Technicians reach the screens and air regulators in a test machine's header through an opening in its flat top, and this part closes it. The opening is 1,700 × 240 mm with 10 mm corner radii. Measured from its middle, pilot holes for 4.2 mm tapping screws lie at 0, 420 and 840 mm to each side, 130 mm to the front and to the rear, and the header's front edge is 160 mm ahead. It carries no load, but must keep dust and drips out and be safe to handle with bare hands. Thirty a year are needed.

A flat lid that laps over the edge is the simplest cover here, since the top is flat and nothing loads it. It is cut by laser from 1.5 mm DC01 steel and measures 1,740 × 280 mm, so it laps the opening by 20 mm on every side and stays 20 mm behind the header's front edge. Steel on steel, the lap would not keep drips and fine dust out: water standing on the flat top would creep under it. So a strip of soft closed-cell foam, 15 mm wide and 3 mm thick, is glued all round the coated underside in the middle of the lap. The screws pierce it, and it closes round them.

The screw rows fall in the middle of that lap, 10 mm from either edge. Holes of 4.5 mm would clear the 4.2 mm screws by only 0.15 mm all round, and the powder coat takes about half of that. In rows 1,680 mm long this is too little for every screw to find its pilot hole, so the holes are 5.5 mm; the screws' 8 mm heads still cover them. Screws at 420 mm spacing would hold the long edges down on bare steel, but not on the foam. The foam is chosen so soft that 0.01 MPa squeezes it by a quarter, 0.75 mm, and it then pushes up with 0.15 N on each millimetre of edge. Even if half the lid's width, 140 mm of 1.5 mm sheet, stiffened that edge, it would bow by about 1.5 mm between two screws, twice the foam's squeeze. So the lid has ten more screws, twenty in all: one midway between each two in a row, and one in the middle of each short lap. At 210 mm spacing the bow is about 0.3 mm, though only the outer 40 mm or so of the sheet stiffens so short a span, and the foam stays squeezed without folded flanges. The header's designer is asked for ten more pilot holes of 3.3 mm to match. Measured from the opening's middle, they lie at 210 and 630 mm to each side in both rows, and at 860 mm to each side on the centre line.

Technicians lift it by its rim, so both edges are broken by 0.3 mm by grinding before powder coating, and the corners have a 10 mm radius. The finished lid weighs under 6 kg, which one person can lift off.

The model, in build123d:

```python
"""Hatch. The opening's middle is at x = 0, y = -230, the front is towards -y, and the lid's underside is z = 0."""

from build123d import *

LEFT, RIGHT, FRONT, BACK, DOWN, UP = (Vector(*v) for v in ((-1, 0, 0), (1, 0, 0), (0, -1, 0), (0, 1, 0), (0, 0, -1), (0, 0, 1)))
HIGH = (Align.CENTER, Align.CENTER, Align.MAX)
SIDES = (-1, 1)
SCREW_CLEAR = 5.5  # for tapping screws 4.2, in long rows and after coating
DEBURR = 0.3  # cut edges that a hand meets are broken so far before they are coated
SHEET = 1.5
HATCH_X, HATCH_Y, HATCH_W, HATCH_LAP = 850, -230, 240, 20  # the opening over screens, gauges and regulators
# After coating, a strip of soft closed-cell foam, 15 x 3, is glued under the middle of the lap; the screws pierce it
HATCH_SCREWS = [(x, HATCH_Y + s * (HATCH_W + HATCH_LAP) / 2) for x in range(-840, 841, 210) for s in SIDES]
HATCH_SCREWS += [(s * (HATCH_X + HATCH_LAP / 2), HATCH_Y) for s in SIDES]  # in the short laps


def facing(point, normal, x=None):
    """The place at point whose z is normal."""
    return Location(Plane(Vector(*point), x_dir=x or (RIGHT if abs(normal.X) < 0.5 else BACK), z_dir=normal))


def holes(points, d, depth, face=UP):
    """Holes that start at points on the face that looks that way."""
    with Locations(*[facing(p, face) for p in points]):
        Cylinder(d / 2, depth, align=HIGH, mode=Mode.SUBTRACT)


with BuildPart() as hatch:
    with BuildSketch():
        with Locations((0, HATCH_Y)):
            RectangleRounded(2 * (HATCH_X + HATCH_LAP), HATCH_W + 2 * HATCH_LAP, HATCH_LAP / 2)
    extrude(amount=SHEET)
    chamfer(hatch.edges().filter_by(Plane.XY), DEBURR)
    holes([(x, y, SHEET) for x, y in HATCH_SCREWS], SCREW_CLEAR, SHEET)

result = hatch.part
```
